A pet camera robot has a round ear on each side of its head. One mould should serve both; the left ear also houses the loudspeaker. Measure in mm from the ear's centre on the head's seat face, outward positive.
- Seat: a flat round recess 44.8 across, its corner rounded by 0.9, in a wall 1.8 to 2.3 thick.
- The wall has two windows, 4.6 × 2.2, level with the centre and 17 to each side, and a 2.2 hole 17.7 above it.
- Behind each window, 5.3 inside the seat face, a boss for an upright 2 mm screw ends 0.9 below centre height; it is driven from above.
- Speaker: 28 across and 7.2 deep, standing on the seat face and firing outward, with a foam ring on its rim, 2 thick when free.
- The ear may stand out by up to 20.
- No screws in sight; paws will bat at it.
- 200,000 a year.

Hidden screws settle the fixing. Two lugs, 4.2 × 1.8 mm, reach 7.6 mm through the wall's windows and lie on the bosses, where upright screws hold them. A 2 mm key in the upper hole keeps the ear the right way up.

ABS is moulded along the ear's axis. The lugs' two screw holes, 2.2 mm across, lie across that axis, so the mould needs a slide with two pins for them. The body is 44.4 mm across, and a 0.7 mm chamfer at its foot clears the recess's rounded corner. A flat 0.5 mm deep underneath keeps the gate's mark off the seat.

The speaker sits in a collar of 28.2 mm bore under a floor whose inner face is at 8.6 mm. That squeezes the foam from 2 to 1.4 mm, so sound leaves through the grille and not round the rim. The grille is a dome with 25 holes of 1.3 mm, 33 mm² in all, and stands out 15.4 mm. Eight ribs join it to the outer ring, and 24 grooves run round the flank.

The model, in CadQuery:

```python
"""Ear. Along z, outward, from its seat in the head shell; y is up."""

import math
import cadquery as cq

THIN = 1.8  # the lugs' thickness
GAP = 0.2  # between mouldings
LEAD = 0.3  # lead-in of bores and spigots
DRAFT = 0.6  # degrees
SLOPE = math.tan(math.radians(DRAFT))
CLEAR = 2.2
X, Z = cq.Vector(1, 0, 0), cq.Vector(0, 0, 1)
SIDES = (1, -1)
EAR_SCREW = (36.5, 17)  # the lugs' screws: out from the robot's middle, and to each side of the ear's centre
EAR_R = 22.2
EAR_X = 41.8  # the seat face, out from the robot's middle
EAR_RING, EAR_HOLLOW, EAR_FLOOR, EAR_TIP = 13.6, 16.3, 10.6, 15.4  # ring's face, hollow's radius, its floor, dome's tip
EAR_DOME_R, EAR_WALL, EAR_GROOVES, EAR_RIBS = 12, 2, 24, 8
EAR_HOLES, EAR_HOLE = [(0, 1), (4.3, 8), (8.4, 16)], 1.3
EAR_LUG = (4.2, THIN)
EAR_LUG_L = 7.6
EAR_KEY_R = 17.7
EAR_LEAD = 0.7
EAR_FLAT = 0.5
SPEAKER_D = 28


def peg(foot, way, d, length):
    """A drafted post or core pin, d across at its tip."""
    return cq.Solid.makeCone(d / 2 + length * SLOPE, d / 2, length, cq.Vector(foot), way)


def rib(foot, way, across, size, length):
    """A drafted rib or pocket; size is its section at the tip, the first of the two along across."""
    more = 2 * length * SLOPE
    return (
        cq.Workplane(cq.Plane(foot, across, way))
        .rect(size[0] + more, size[1] + more)
        .workplane(offset=length)
        .rect(*size)
        .loft(ruled=True)
    )


def crest(top, end):
    """The middle of an arc that is level at top and falls to end."""
    run, drop = end[0] - top[0], top[1] - end[1]
    half = math.hypot(run, drop) / 2
    return (top[0] + math.copysign(half, run), top[1] - half * math.tan(math.atan2(drop, abs(run)) / 2))


groove_r, shoulder = EAR_R - 1.1, EAR_RING - 3.4
inner = EAR_FLOOR - EAR_WALL
brow, lip = (EAR_HOLLOW + 1.4, EAR_RING), (EAR_HOLLOW, EAR_RING - 0.9)
tip, dome_foot = (0, EAR_TIP), (EAR_DOME_R, EAR_FLOOR)
inner_tip, inner_foot = (0, EAR_TIP - EAR_WALL), (EAR_DOME_R - 0.5, inner)
ear = (
    cq.Workplane("XZ")
    .moveTo(EAR_R, 0)
    .threePointArc((EAR_R - 0.32, shoulder / 2), (groove_r, shoulder))
    .tangentArcPoint(brow, relative=False)
    .threePointArc(crest(brow, lip), lip)
    .lineTo(EAR_HOLLOW - 0.8, EAR_FLOOR)
    .lineTo(*dome_foot)
    .threePointArc(crest(tip, dome_foot), tip)
    .lineTo(*inner_tip)
    .threePointArc(crest(inner_tip, inner_foot), inner_foot)
    .lineTo(EAR_HOLLOW + 0.6, inner)
    .lineTo(EAR_HOLLOW + 1.1, shoulder + 1)
    .lineTo(groove_r - 2, shoulder + 1)
    .lineTo(groove_r - 1.2, 0)
    .close()
    .revolve(360, (0, 0, 0), (0, 1, 0))
)
# The foot leads into the seat and clears its rounded corner
ear = ear.faces("<Z").edges(cq.selectors.RadiusNthSelector(-1)).chamfer(EAR_LEAD)
# A flat underneath keeps the gate's vestige clear of the seat
ear = ear.cut(
    cq.Workplane(cq.Plane((0, EAR_FLAT - EAR_R, EAR_LEAD), (1, 0, 0), (0, 1, -SLOPE))).rect(60, 60).extrude(-5)
)
# Grooves that run out toward the shoulder
groove = cq.Solid.makeCone(1.35, 1.1, shoulder - 0.8, cq.Vector(groove_r + 1.3, 0, 0), Z)
ear = ear.cut(
    cq.Workplane("XY")
    .polarArray(0, 180 / EAR_GROOVES, 360, EAR_GROOVES)
    .eachpoint(lambda loc: groove.moved(loc), True)
)
# Round-backed ribs from the dome to the ring
arches = [
    cq.Edge.makeSpline([cq.Vector(r, w, EAR_FLOOR - 0.5), cq.Vector(r, 0, top), cq.Vector(r, -w, EAR_FLOOR - 0.5)])
    for r, w, top in ((10.2, 2, EAR_RING - 0.4), (EAR_HOLLOW + 0.1, 1, EAR_RING - 1.2))
]
fin = cq.Solid.makeLoft(
    [cq.Wire.assembleEdges([arch, cq.Edge.makeLine(arch.endPoint(), arch.startPoint())]) for arch in arches], True
)
ear = ear.union(
    cq.Workplane("XY").polarArray(0, 0, 360, EAR_RIBS).eachpoint(lambda loc: fin.moved(loc), True)
)
pin = peg((0, 0, EAR_TIP + 1), -Z, EAR_HOLE, EAR_TIP + 1 - inner)
for r, count in EAR_HOLES:
    ear = ear.cut(
        cq.Workplane("XY").polarArray(r, 180 / count, 360, count).eachpoint(lambda loc: pin.moved(loc), True)
    )
# Two lugs reach through the seat and are screwed down inside the head; a key; the speaker's seat
root = shoulder + 1.3
for side in SIDES:
    ear = (
        ear.union(rib((side * EAR_SCREW[1], 0, root), -Z, X, EAR_LUG, root + EAR_LUG_L))
        .union(rib((side * (EAR_SCREW[1] + 2.5), 0, root), -Z, X, (2, 1.2), root))
        .cut(
            cq.Workplane("XZ", origin=(side * EAR_SCREW[1], 0, EAR_SCREW[0] - EAR_X))
            .circle(CLEAR / 2)
            .extrude(THIN, both=True)
        )
    )
ear = ear.faces("<Z").edges().chamfer(LEAD)
ear = (
    ear.union(cq.Workplane(obj=peg((0, EAR_KEY_R, root), -Z, 2.4, root)))
    .union(rib((0, EAR_KEY_R + 2, root), -Z, X, (1.6, 1.6), root))
    .union(cq.Workplane(obj=peg((0, EAR_KEY_R, 0), -Z, CLEAR - GAP, 1.6)))
)
speaker_seat = (
    cq.Workplane("XY", origin=(0, 0, inner - 2.6))
    .circle((SPEAKER_D + 3.8) / 2)
    .circle((SPEAKER_D + GAP) / 2)
    .extrude(2.6)
    .faces("<Z")
    .edges(cq.selectors.RadiusNthSelector(0))
    .chamfer(LEAD)
)
ear = ear.union(speaker_seat)

result = ear
```
